This part closes the rod end of a small hydraulic damper, guides its 12 mm rod and stops its piston. Depths count from the cylinder's end face: M28 × 1 thread to 8.5 mm, 27 mm bore to 10 mm, a 30° lead-in, then a plain 26 mm bore from 10.9 to 13.8 mm, and a wider relief beyond. The piston must stop 17 mm deep, with 5.7 kN, after squeezing a rubber washer (18 mm across, 2.5 mm thick, on the rod) by 0.5 mm. Oil reaches 136 bar. To be housed are a rod bush 14 × 8 mm, a wiper 16 × 3 mm, a rod O-ring 11.5 × 2 with a 1 mm back-up ring, and a bore O-ring 23.5 × 1.5 with a 0.7 mm back-up ring. The rod's eye comes within 4.3 mm of the end face. Water and dirt act outside. Volume: 1,000 a year.

All the fits share one axis, so the gland is turned from 7075, nearly all in one holding, and hard anodised.

Its nose is a ring of 24.6 by 21 mm, 2 mm high. It encloses the rubber washer until 0.5 mm is squeezed, then meets the piston with 5,700 / 129 = 44 MPa.

The bore seal has only 2.9 mm of plain bore to work in. Its groove starts 1 mm behind the nose and is 2.6 mm wide, room for O-ring and back-up ring. A root of 23.6 mm squeezes the cord by 20 %. The back-up rings lie on the sides away from the oil and keep the rubber out of the gaps.

Bush, rod seal and wiper follow each other along the rod. The flange stands 2 mm out of the cylinder, clear of the rod's eye, and has two 3 mm holes for a pin wrench.

The model, in FreeCAD:

```python
"""Gland. z = 0 is its foot, from which the nose stands out, 15 mm deep in the cylinder; z points outward, so the cylinder's end face is at z = 15."""

import math
import FreeCAD as App
import Part
from FreeCAD import Vector

BORE_D = 26
ROD_D = 12
CAP_THREAD = (28, 1, 8.5)
SEAL_ROOT, SEAL_DEPTHS, SPIGOT = 23.6, (11.4, 13.5), 15  # root of the bore seal's groove; depth of its outer side (the 13.5 is not used here); depth of the gland's foot
GLAND_NOSE = (24.6, 21, 2)
GLAND = [(GLAND_NOSE[0], -GLAND_NOSE[2]), (GLAND_NOSE[0], 0), (BORE_D - 0.05, 0.7), (BORE_D - 0.05, 7), (CAP_THREAD[0], 8), (CAP_THREAD[0], SPIGOT), (31, SPIGOT), (31, 16.5), (30, 17)]
GLAND_LIP = 1  # between the gland's foot and its seal groove
GLAND_GROOVES = [(SEAL_ROOT, GLAND_LIP, SPIGOT - SEAL_DEPTHS[0]), (26.6, SPIGOT - 2, SPIGOT)]
ROD_BUSH, WIPER = (14, 8), (16, 3)
GLAND_BORE = [(GLAND_NOSE[1], -GLAND_NOSE[2]), (GLAND_NOSE[1], 0), (ROD_BUSH[0] + 0.6, 0), (ROD_BUSH[0], 0.3), ROD_BUSH, (ROD_D + 0.2, ROD_BUSH[1]),
              (ROD_D + 0.2, 17 - WIPER[1]), (WIPER[0], 17 - WIPER[1]), (WIPER[0], 17)]
ROD_GROOVE, WRENCH_HOLES = (15.45, 8.9, 12.6), (3, 23, 3)


def turned(points):
    """The solid of revolution about z of a closed outline of (diameter, z) points."""
    corners = [Vector(d / 2, 0, z) for d, z in points]
    face = Part.Face(Part.makePolygon(corners + corners[:1]))
    return face.revolve(Vector(0, 0, 0), Vector(0, 0, 1), 360)


def half_section(outline):
    """The outline closed along its axis."""
    return [(0, outline[0][1])] + outline + [(0, outline[-1][1])]


def groove_section(root, low, high, open_to=60):
    """The section of a groove from its root diameter to the diameter at which it is open."""
    return [(root, low), (open_to, low), (open_to, high), (root, high)]


def drilled(at, along, d, depth, point=140):
    """What a drill takes out from a point on."""
    tip = d / 2 / math.tan(math.radians(point / 2))
    hole = Part.makeCylinder(d / 2, depth, at, along)
    return hole.fuse(Part.makeCone(d / 2, 0, tip, at + along * depth, along))


part = turned(half_section(GLAND))
part = part.cut(turned(half_section(GLAND_BORE)))
part = part.cut(turned(groove_section(*ROD_GROOVE, open_to=ROD_D)))
for groove in GLAND_GROOVES:
    part = part.cut(turned(groove_section(*groove)))
for side in (1, -1):
    part = part.cut(drilled(Vector(side * WRENCH_HOLES[1] / 2, 0, GLAND[-1][1]), Vector(0, 0, -1), WRENCH_HOLES[0], WRENCH_HOLES[2], point=118))

result = part.removeSplitter()
Part.show(result)
```
